To empty a food strainer, the user reaches into a canister and lifts out a thin stainless basket weighing up to 1.5 kg when full. The basket is 130.4 mm in diameter inside. Measured from its rim, the wall is straight from 13 to 64 mm down; it is perforated except for four upright strips, 26 mm wide and 90 degrees apart. The canister's lid leaves 51 mm above the rim. This part gives the hand its hold, must be fixed to the basket for good, and stays in hot, salty, greasy water without trapping food. The need is 30,000 a year.

Round wire has no corners for food to lodge in, and stainless 304 can be resistance welded to the basket and passivated with it. One length with two bends makes the whole handle.

Its legs stand 126.4 mm apart between centres, so the 4 mm wire just touches the wall on both sides. They run 32 mm below the rim, which gives about 19 mm of straight contact for the weld, within two opposite plain strips.

The bar's top is 32 mm above the rim. Fingers pass under it and 19 mm remains to the lid. The bends have a 12 mm radius.

As a plain beam, a 15 N lift gives 15 x 126.4 / 4 = 474 N mm, or 75 MPa in 4 mm wire. In 3 mm wire it would be about 180 MPa, close to yield, with nothing left for a jerk.

The model, in FreeCAD:

```python
"""Basket handle."""

import math

import FreeCAD as App
import Part
from FreeCAD import Vector

BASKET_R = 66
BASKET_T = 0.8
WIRE_D = 4
HANDLE_H = 30
HANDLE_LAP = 32
HANDLE_BEND = 12
HANDLE_X = BASKET_R - BASKET_T - WIRE_D / 2

bend_x = HANDLE_X - HANDLE_BEND
bend_z = HANDLE_H - HANDLE_BEND
bend_mid = HANDLE_BEND * math.sqrt(0.5)

left_end = Vector(-HANDLE_X, 0, -HANDLE_LAP)
left_bend = Vector(-HANDLE_X, 0, bend_z)
left_mid = Vector(-bend_x - bend_mid, 0, bend_z + bend_mid)
left_top = Vector(-bend_x, 0, HANDLE_H)
right_top = Vector(bend_x, 0, HANDLE_H)
right_mid = Vector(bend_x + bend_mid, 0, bend_z + bend_mid)
right_bend = Vector(HANDLE_X, 0, bend_z)
right_end = Vector(HANDLE_X, 0, -HANDLE_LAP)

path = Part.Wire([
    Part.LineSegment(left_end, left_bend).toShape(),
    Part.Arc(left_bend, left_mid, left_top).toShape(),
    Part.LineSegment(left_top, right_top).toShape(),
    Part.Arc(right_top, right_mid, right_bend).toShape(),
    Part.LineSegment(right_bend, right_end).toShape(),
])

profile = Part.Wire([Part.makeCircle(WIRE_D / 2, left_end, Vector(0, 0, 1))])
handle = path.makePipeShell([profile], True, False)

result = handle
Part.show(result)
```
